- Outer layer of the cuff that ties the left calf to a worn leg frame.
- Datum: the shank strut's axis; heights below the knee axis.
- Strut: a flat face 15.2 mm inwards of the axis, which the band is bonded to. It is the strut's lid. It begins 24 mm behind the axis, and ends 162 below the knee, where it starts to slope away from the leg.
- Calf with lining: an oval that tapers downwards, 136 x 147 mm at 74 below the knee, 120 x 137 at 179 below. Its middle lies 24.5 mm behind the axis at the upper measure and 27 at the lower.
- Shell: thin plastic behind the calf, fixed to the strut. The band is sewn to it too. It has two upright slots, 97 to 147 below the knee.
- Foam lining, 3 mm, sewn inside. Its edges stand 5 mm beyond this part, at 65 and 192 below the knee beside the strut. At the inner side of the leg its upper edge is about 27 mm lower.
- A lacing dial on a plate of 60 x 102 mm is sewn on between strut and shin, and a lace guide of 26 x 56 mm beyond the shin. The lace takes up 50 mm.
- Load: lace tension, set by hand. Rain, mud, sweat.
- 200 needed each year.

The dial can only tighten the cuff if the cloth leaves room to close. So the band is open in front by 55 mm, measured round its outside. That is 5 more than the lace takes up. With 52 its edges would just not meet when the dial is fully wound, and cloth is not cut and sewn that closely. The 3 more are cut from the edge on the guide's side, where the guide's rim leaves room. The edge on the dial's side must stay, for the lower corner of the dial plate's rim already reaches it.

It is cut from 1.5 mm fabric, strong enough to stitch dial plate and guide to, and soft enough to follow the calf. The leg tapers, so the band is part of a cone: about 454 mm round its outside at the upper measure and 414 at the lower, the opening included. A straight strip would gape at the bottom.

Beside the strut it is 117 mm high. The upper 92 lie on the flat face and give the bond its length; below them the face slopes away. The oval as drawn touches the face only along its rear edge, and stands 4 mm off it level with the axis, so the cloth must be pressed flat against the face while the bond sets. The upper edge falls by 11 degrees towards the inner side of the leg. The upper and lower edges stay 5 mm inside those of the lining, so foam and not a cut cloth edge meets the skin. The corners at the opening are rounded to 7 mm. Towards the guide's side the upper and lower edges close in on each other, so the corners there are set from the edges' height at that side. Set from their height in the middle of the opening, the arcs would be cut off within 1 mm and the corners left nearly square.

The model, in CadQuery:

```python
"""Left shank band."""

from math import cos, radians, sin, tan
import cadquery as cq

LID_T = 1.2
SIDE = -14 - LID_T
FOOT, TOP = (-179, -27, 61.5, 70), (-74, -24.5, 69.5, 75)  # z, then the ring's y and half axes
EDGES = ((-192, -1, -5), (-65, 11, -3.5))  # z, slopes along x and y
OPENS = 108
BAND_T, BINDING, CUFF_CORNER, CUFF_FRONT_R = 1.5, 5, 12, 62
BAND_GAP = 55  # on the plane that touches the cloth in front, which alone makes 52 round the cloth; the lace takes up 50
BAND_CUT = 4  # on the same plane, off the guide's side only: 3 more round the cloth, which makes 55


def sind(a):
    return sin(radians(a))


def cosd(a):
    return cos(radians(a))


def tand(a):
    return tan(radians(a))


def cuff_ring(z):
    """Centre and half axes of the band's outside at a height."""
    share = (z - FOOT[0]) / (TOP[0] - FOOT[0])
    y, a, b = (low + (high - low) * share for low, high in zip(FOOT[1:], TOP[1:]))
    return SIDE - a, y, a, b


def cuff_point(heading, z):
    """A frame on the band, with z outwards and y up; heading 0 is at the strut, 90 in front."""
    def point(turn, height):
        x, y, a, b = cuff_ring(height)
        return cq.Vector(x + a * cosd(turn), y + b * sind(turn), height)
    along, up = point(heading + 1, z) - point(heading - 1, z), point(heading, z + 1) - point(heading, z)
    return cq.Plane(point(heading, z), along, along.cross(up))


def cuff_cone(inset):
    rings = []
    for z in (FOOT[0] - 30 - inset, TOP[0] + 30 + inset):
        x, y, a, b = cuff_ring(z)
        rings.append(cq.Wire.makeEllipse(b - inset, a - inset, cq.Vector(x, y, z), cq.Vector(0, 0, 1), cq.Vector(0, 1, 0)))
    return cq.Workplane(obj=cq.Solid.makeLoft(rings, True))


def cuff_opening():
    """A frame in the middle of the band's opening, with y along it."""
    low, high = (cuff_point(OPENS, z) for z in (FOOT[0], TOP[0]))
    up = high.origin - low.origin
    along = up.cross(low.zDir + high.zDir)
    return cq.Plane((low.origin + high.origin) * 0.5, along, along.cross(up))


edges = [
    cq.Plane(origin=(SIDE, 0, z + way * BINDING), normal=(-tand(sx) * way, -tand(sy) * way, way))
    for (z, sx, sy), way in zip(EDGES, (1, -1))
]
front = cuff_opening()


def heights(x):
    """Where the band's edges cross the opening's plane, at x from its middle."""
    start = front.origin + front.xDir * x
    return [(edge.origin - start).dot(edge.zDir) / front.yDir.dot(edge.zDir) for edge in edges]


gap, corner = BAND_GAP / 2, CUFF_CORNER - BINDING
low, high = heights(0)
# the guide's side is cut back, and its corners follow the edges, which close in there
far = gap + BAND_CUT
far_low, far_high = heights(far)
opening = [
    (far + 26, far_low - 3), (far, far_low + 2), (far, far_high - 2), (far + 26, far_high + 3),
    (-gap - 26, high + 12), (-gap, high + 1.5), (-gap, low - 1.5), (-gap - 26, low - 12),
]


def opening_sketch(z):
    """The opening's outline at a height over its plane, with its four inner corners rounded."""
    spread = 1 + z / CUFF_FRONT_R
    waist = (gap + 10) * spread
    return (
        cq.Sketch()
        .polygon([(x * spread, y) for x, y in [*opening, opening[0]]])
        .vertices(cq.selectors.BoxSelector((-waist, -500, -1), (waist, 500, 1)))
        .fillet(corner)
        .reset()
        .moved(cq.Location(cq.Vector(0, 0, z)))
    )


right = cuff_cone(0).cut(cuff_cone(BAND_T))
for edge in edges:
    right = right.intersect(cq.Workplane(edge).rect(600, 600).extrude(300))
wedge = cq.Workplane(front).placeSketch(opening_sketch(-30), opening_sketch(10)).loft(ruled=True)
right = right.cut(wedge)

result = right.mirror("YZ")
```
